This is the face of a small school robot, and it holds the range finder that looks out through it.

Take the middle of the lower edge as datum, x sideways and z up, in mm. The box is 66 wide and 56 high. The side walls' tabs, 3 thick, reach through at x = ±30 to ±33, centred at z = 14.25 and 41.75 (9.5 high) and 28 (6 high). Floor (z = 0 to 3) and lid (z = 53 to 56) have tabs at x = ±6 (6 wide) and ±19.5 (9 wide). All tabs are 3 long, and the lid's are 0.2 narrower.

The range finder has two round cans, 16 in diameter and 12 long, at x = ±13 and z = 34.5. Between them a crystal, 10.5 wide and 4 high, centred at z = 27, stands 4.5 off the same circuit board. The cans' open ends must be clear of the face. Pupils fit it, and we must be able to get it out again. 200 a year, indoors.

I let the crystal set the depth. It bears on the panel's back and holds the circuit board 4.5 mm off, so with a 3 mm sheet the cans stand 12 − 4.5 − 3 = 4.5 mm out of the face. No spacer or bracket is needed.

The sheet is plywood, laser-cut, since all the features go straight through. The two eye holes are 16.3 mm, which leaves 0.15 mm round each can: close enough to aim it, with room for a little hot glue that lets go when warmed. The holes leave 9.7 mm of wood between them at their middles and more lower down, so the whole crystal lands on wood.

The edge notches are 3 mm deep and 0.2 mm wider than the floor's and walls' tabs, for assembly by hand. Upper and lower edges are alike.

CAD program (FreeCAD, mm):

```python
"""Front panel, drawn flat about its middle: y here is the brief's z less 28, and the panel's back lies on z = 0."""

import FreeCAD as App
import Part
from FreeCAD import Vector

SHEET = 3
BOX_W = 66
BOX_H = 56
FINGER = 6
END_FINGER_W = 9  # the two fingers at each end of an edge, across the box
END_FINGER_H = 9.5  # the same, up the box
FINGER_PLAY = 0.2  # a notch is so much wider than its tab
EYE_HOLE = 16.3
EYE_PITCH = 26
EYE_UP = 34.5


def tabs(length, end):
    """Middle and width of each tab along an edge: a long one near each end, and short ones between."""
    count = round((length - 4 * end) / FINGER) // 2
    outer = length / 2 - 1.5 * end
    return [(-outer, end), *[((2 * k - count + 1) * FINGER, FINGER) for k in range(count)], (outer, end)]


TABS_W = tabs(BOX_W, END_FINGER_W)
TABS_H = tabs(BOX_H, END_FINGER_H)


def finger_row(row, span, extra, upright=False):
    """The tabs or notches of two opposite edges that are span apart."""
    fingers = []
    for middle, width in row:
        length = width + extra
        start = middle - length / 2
        for side in (-span / 2, span / 2 - SHEET):
            if upright:
                fingers.append(Part.makeBox(SHEET, length, SHEET, Vector(side, start, 0)))
            else:
                fingers.append(Part.makeBox(length, SHEET, SHEET, Vector(start, side, 0)))
    return fingers


panel = Part.makeBox(BOX_W, BOX_H, SHEET, Vector(-BOX_W / 2, -BOX_H / 2, 0))
notches = finger_row(TABS_W, BOX_H, FINGER_PLAY) + finger_row(TABS_H, BOX_W, FINGER_PLAY, upright=True)
eyes = [
    Part.makeCylinder(EYE_HOLE / 2, SHEET + 2, Vector(x, EYE_UP - BOX_H / 2, -1))
    for x in (-EYE_PITCH / 2, EYE_PITCH / 2)
]

result = panel.cut(notches + eyes)
Part.show(result)
```
